- 24,000 a year, four to a glove for hand therapy.
- It bridges the gap in the cloth over a finger's knuckle, so that the finger can curl.
- Datum: a point on the finger's middle line; x runs toward the tip.
- The hand's panel ends at x = -11, and the finger's back panel starts at x = 1. Both lie on top of this part and are stitched to it.
- The finger's stall is 18 mm wide inside.
- At rest the cloth is bent by 38° at about x = -8, hollow side up.
- A clamp's two studs pass through at x = 18.5, 4.4 mm either side of the middle. Each is 4.8 mm long along the finger and 2.8 mm wide.
- The knuckle turns through up to 114°. The cloth must give about 50% along the finger under a pull of up to 23 N.

A plain overlap would lock the knuckle, so the bridge has to stretch. Elastic cloth 1 mm thick does that, and adds little under the panels that cover it.

The flat blank is 48 mm long. It is 18 mm wide, to fill the stall, and tapers to 13 mm at the tail under the hand's panel. The lap there is 8 mm. Toward the tip it runs on to x = 29, well past the studs, so they hold it as well as the stitches do and the pull doesn't hang on one seam.

Two slots of 5.8 by 3.6 mm take the studs with 0.5 mm of room at each end and 0.4 at each side. A steel-rule die cuts outline and slots together, so they always line up. The bend of 38° needs no former: the cloth is limp, and takes it when it is sewn in and worn.

The model, in FreeCAD:

```python
"""Gusset."""

from math import radians, tan

import FreeCAD as App
import Part
from FreeCAD import Vector

CLOTH = 1.5
BODY = 2
CREASE_R = 12
GUSSET_T, GUSSET_TAIL, GUSSET_LAP, GUSSET_END, PANEL_END = 1, 13, 8, 29, -11  # the last two along the finger
FOLD_END = 0.2
BOW = 38
BOW_PITCH = 2.1
BOW_FOLDS = 13
BOW_L = BOW_FOLDS * BOW_PITCH
BOW_R = BOW_L / radians(BOW)
ANCHOR_H = 9.5
LINK_L = 16
INLET_L = 17
SINK = 0.2
STUD_X = 4.8
STUD_W = 2.8
STUD_Y = 4.4
SLOT_X, SLOT_W = STUD_X + 1, STUD_W + 0.8  # their round-ended slots in the cloth
CROWN, FINGER_W = 6.5, 21
SEAM_Z = CROWN - CLOTH
AXIS_Z = CROWN - SINK + ANCHOR_H  # of the bellows
LINK_1 = 10.5


def steps(a, b, count):
    return [a + (b - a) * k / count for k in range(count + 1)]


def pos(x, y, z):
    return App.Placement(Vector(x, y, z), App.Rotation())


def rot_y(angle):
    return App.Placement(Vector(0, 0, 0), App.Rotation(Vector(0, 1, 0), angle))


def bow(run):
    """The place `run` along the knuckle bellows' curve, back from its first fold."""
    return pos(-FOLD_END, 0, BOW_R) * rot_y(BOW * run / BOW_L) * pos(0, 0, -BOW_R)


FINGER_INLET = pos(LINK_1, 0, AXIS_Z) * bow(BOW_L) * pos(-FOLD_END - INLET_L, 0, -ANCHOR_H)

# Its x runs back from the finger's origin, and its face on the skin lies uppermost.
# It is as wide as a stall is inside, and narrows to its tail.
blank = pos(0, 0, SEAM_Z) * rot_y(180)
half = FINGER_W / 2 - CLOTH
panel_end, tail_end = -PANEL_END, GUSSET_LAP - PANEL_END

# The tail end is rolled down onto the inlet's plane
radius = CREASE_R + BODY
plane = blank.inverse() * FINGER_INLET * pos(0, 0, SINK - BODY) * rot_y(180)
normal = plane.Rotation.multVec(Vector(0, 0, 1))
start = plane.Base.dot(normal) / normal.x - radius * tan(radians(BOW / 2))
allowance = radians(BOW) * (radius + GUSSET_T / 2)
roll_end = start + allowance


def half_width(x):
    """Half the width of the flat blank at x."""
    if x <= panel_end:
        return half
    return half + (GUSSET_TAIL / 2 - half) * (x - panel_end) / GUSSET_LAP


def rolled(share):
    """The place of the line across the blank at that share of the roll."""
    return pos(start, 0, -radius) * rot_y(BOW * share) * pos(0, 0, radius)


def slot(x, y):
    """A round-ended slot for a stud, through the cloth."""
    r, c = SLOT_W / 2, (SLOT_X - SLOT_W) / 2
    a, b = Vector(x - c, y - r, 0), Vector(x + c, y - r, 0)
    d, e = Vector(x + c, y + r, 0), Vector(x - c, y + r, 0)
    wire = Part.Wire([
        Part.LineSegment(a, b).toShape(),
        Part.Arc(b, Vector(x + c + r, y, 0), d).toShape(),
        Part.LineSegment(d, e).toShape(),
        Part.Arc(e, Vector(x - c - r, y, 0), a).toShape(),
    ])
    return Part.Face(wire).extrude(Vector(0, 0, GUSSET_T))


# The flat under the finger, with the two slots for a plate's studs
base = Part.makeBox(start + GUSSET_END, 2 * half, GUSSET_T, Vector(-GUSSET_END, -half, 0))
for y in (-STUD_Y, STUD_Y):
    base = base.cut(slot(-LINK_1 - LINK_L / 2, y))

# The roll, a smooth loft through lines across the blank
sections = []
for f in steps(0, 1, 18):
    w = half_width(start + f * allowance)
    corners = [Vector(0, -w, 0), Vector(0, w, 0), Vector(0, w, GUSSET_T), Vector(0, -w, GUSSET_T)]
    place = rolled(f)
    sections.append(Part.makePolygon([place.multVec(p) for p in corners], True))
roll = Part.makeLoft(sections, True, False, False, 8)

# The flat tail beyond the roll
w, length = half_width(roll_end), tail_end - roll_end
tail_outline = Part.makePolygon([
    Vector(0, -w, 0),
    Vector(length, -GUSSET_TAIL / 2, 0),
    Vector(length, GUSSET_TAIL / 2, 0),
    Vector(0, w, 0),
], True)
tail = Part.Face(tail_outline).extrude(Vector(0, 0, GUSSET_T))
tail = tail.transformed(rolled(1).toMatrix())

result = base.multiFuse([roll, tail]).removeSplitter()
Part.show(result)
```
